- The left thigh of a walking exoskeleton: sets its length and toe-out, and carries the leg below.
- Datum: hip axis height; all heights are below it.
- Upper link: a 25 mm bore from 123 to 176 mm. On its inner side, at 137 mm, a slot for an 8 mm pin, which two set screws hold 18 mm from the tube's axis. The pin must point 12.5 degrees to the rear of straight inward when the toes point ahead.
- Knee drive: a 25 mm bore, 142 mm deep, whose clamped mouth is set anywhere from 177 to 277 mm. An M4 screw tip, 33 mm below the mouth on the inner side, reaches to 9 mm from the axis.
- The setting must be readable at the mouth.
- 150 N m bending, 50 N m twist, at every step. Wires don't pass through.
- 100 a year.

Bending at every step settles the section. I take drawn 7075-T6 tube with a 15 mm bore and grind it to 24.92 mm, so that it slides in both bores with 0.08 mm of play. At the keyway 150 N m give about 130 MPa, which 7075 bears for long life.

The tube is 196 mm long, from 123 to 319 mm. It fills the upper bore, and at the longest setting 42 mm are still in the clamp. The keyway, 4.1 mm wide, takes the screw's tip and ends where the 100 mm of travel end. Its floor leaves the wall closed, so the section stays a tube.

A hole reamed to 7.98 mm takes the 8 mm pin as a press fit. It lies inside the upper link, away from the free span.

The scale is on the outer side, with marks 5 mm apart. They are only 0.05 mm deep, with a 3 mm radius, because a sharp cut would start a crack. Anodising resists wear from the clamp.

Without figures the 20 marks would be all alike, and a setting could only be found by counting them. So every second mark has its figure, 10 to 100 mm longer than the shortest setting. It stands just above its mark, where the clamp's mouth leaves it in sight, and is 3 mm high, as 3.9 mm are free between two marks. A laser bleaches the figures into the black anodising without cutting the metal.

The part in FreeCAD (millimetres):

```python
"""Thigh tube L."""

import math
import FreeCAD as App
import Part
from FreeCAD import Vector

THIGH = 440
ROTATION_RANGE = (-5, 30)
THIGH_RANGE = (-54, 46)
PIN_SEAT = {3: 2.98, 5: 4.98, 8: 7.98}  # reamed for pressed m6 dowel pins
TUBE_D = 25
TUBE_BORE = 15
TUBE_PLAY = 0.08
THIGH_TUBE_Z = (-319, -123)
ROTATION_PIN = (8, 36)
ROTATION_Z = -137
TICK_PITCH, TICK_R, TICK_DEPTH, TICK_ANGLE = 5, 3, 0.05, 20  # the scale's marks are shallow and round-bottomed, so that they start no crack
TICK_CENTRE = (TUBE_D - TUBE_PLAY) / 2 - TICK_DEPTH + TICK_R
KEYWAY, KEYWAY_FLOOR = 4.1, -8.8  # the wall stays closed under it
THIGH_CLAMP_TOP = 209
THIGH_KEY_Z = 176
Y = Vector(0, 1, 0)
Z = Vector(0, 0, 1)


def polar(r, angle):
    return r * math.cos(math.radians(angle)), r * math.sin(math.radians(angle))


def slot(width, low, high, start, end):
    """A round-ended slot along Z, from y = start to end; low and high are the centres of its ends."""
    w = width / 2
    a, b = Vector(w, start, low), Vector(w, start, high)
    c, d = Vector(-w, start, high), Vector(-w, start, low)
    wire = Part.Wire([
        Part.LineSegment(a, b).toShape(),
        Part.Arc(b, Vector(0, start, high + w), c).toShape(),
        Part.LineSegment(c, d).toShape(),
        Part.Arc(d, Vector(0, start, low - w), a).toShape(),
    ])
    return Part.Face(wire).extrude(Y * (end - start))


def rotation_pin_way():
    """The cross pin points straight inward in the middle of its range."""
    return Vector(*polar(1, 270 + sum(ROTATION_RANGE) / 2), 0)


def sliding_tube(ends, keyway, ticks):
    """A tube with a closed keyway on the inner side and a scale on the outer."""
    (bottom, top), r = ends, (TUBE_D - TUBE_PLAY) / 2
    tube = Part.makeCylinder(r, top - bottom, Vector(0, 0, bottom))
    tube = tube.makeChamfer(0.6, [e for e in tube.Edges if isinstance(e.Curve, Part.Circle)])
    tube = tube.cut(Part.makeCylinder(TUBE_BORE / 2, top - bottom + 2, Vector(0, 0, bottom - 1)))
    tube = tube.cut(slot(KEYWAY, keyway[0], keyway[1], -r - 1, KEYWAY_FLOOR))
    marks = []
    for z in ticks:
        disc = Part.Face(Part.Wire(Part.makeCircle(TICK_R, Vector(TICK_CENTRE, 0, z), Y)))
        mark = disc.revolve(Vector(0, 0, 0), Z, TICK_ANGLE)
        marks.append(mark.rotated(Vector(0, 0, 0), Z, 90 - TICK_ANGLE / 2))
    return tube.cut(marks)


def thigh_ticks():
    # A laser bleaches a figure above every second mark, from 10 at z = -187 to 100 at z = -277; the figures aren't drawn
    return [THIGH_CLAMP_TOP - THIGH - z for z in range(THIGH_RANGE[0] + TICK_PITCH, THIGH_RANGE[1] + 1, TICK_PITCH)]


def make_thigh_tube_r():
    key, out, seat = THIGH_KEY_Z - THIGH, rotation_pin_way(), PIN_SEAT[ROTATION_PIN[0]]
    tube = sliding_tube(THIGH_TUBE_Z, (key - THIGH_RANGE[1], key - THIGH_RANGE[0]), thigh_ticks())
    return tube.cut(Part.makeCylinder(seat / 2, TUBE_D, out * (TUBE_D / 2) + Z * ROTATION_Z, out * -1))


piece = make_thigh_tube_r()

result = piece.mirror(Vector(0, 0, 0), Y)
Part.show(result)
```
